Two nested coil springs balance a robot's shoulder. The piston collects their force and hands it to a pull rod.

All positions are measured back from the rod's shoulder, which bears on the piston's front face.
- Rod: M33 × 2 thread, 33 mm long, starting 5 mm behind the shoulder.
- Outer spring: 298 mm outside, 238 mm inside; its end lies 39 mm back and presses with up to 26 kN.
- Inner spring: 230 mm outside, 182 mm inside; its end lies 34 mm back, up to 17 kN.
- The cylinder's rear cover is 57 mm back at the end of the stroke.
- The barrel's bore is 306 mm, and the piston must not rub on it.

Both springs have to stay centred. The load swings between half and full with every move of the arm. We need 1,500 a year.

Each spring gets a flat seat and a step that fits inside its coil with 2 mm to spare: 236 mm across for the outer, 180 mm for the inner. Stepping the seats by 5 mm keeps both coils centred without extra rings. The rim is 298 mm, as wide as the outer spring, and clears the barrel by 4 mm all round.

The piston works as a plate held at its hub. Beside the 70 mm hub it is 38 mm thick, and bending there stays near 70 MPa. If the plate stayed 20 mm thick up to the hub, that would be about 250 MPa on every swing. The rim needs only 15 mm.

The M33 × 2 thread runs right through the 54 mm height, so it is tapped in one pass. The back stops 3 mm short of the rear cover.

All of it is round, so it is turned from C45 and tapped. It works inside the cylinder and is only oiled.

The part in CadQuery (millimetres):

```python
"""Balancer piston. Its back lies on z = 0, and the rod's shoulder bears on its front face at z = 54."""

import cadquery as cq

LEAD_IN = 0.5

ROD_THREAD = 33
SPRINGS = {"outer": (30, 298, 7, 746), "inner": (24, 230, 8.5, 691)}  # wire, outside, coils, free length; 400 to 765 and 355 to 770 MPa with Wahl's factor
SPRING_STEP, (OUTER_PILOT, INNER_PILOT) = 5, (outside - 2 * wire - 2 for wire, outside, *_ in SPRINGS.values())  # steps on the piston centre both springs

result = (
    cq.Workplane("XY")
    .circle(298 / 2).extrude(15)
    .faces(">Z").edges().chamfer(LEAD_IN)
    .faces(">Z").workplane().circle(OUTER_PILOT / 2).extrude(SPRING_STEP)
    .faces(">Z").edges().chamfer(LEAD_IN)
    .faces(">Z").workplane().circle(INNER_PILOT / 2).extrude(38 - 15 - SPRING_STEP)
    .faces(">Z").edges().chamfer(LEAD_IN)
    .faces(">Z").workplane().circle(70 / 2).extrude(54 - 38)
    .faces(">Z").workplane().hole(ROD_THREAD)
    .faces("<Z or >Z").edges().chamfer(LEAD_IN)
)
```
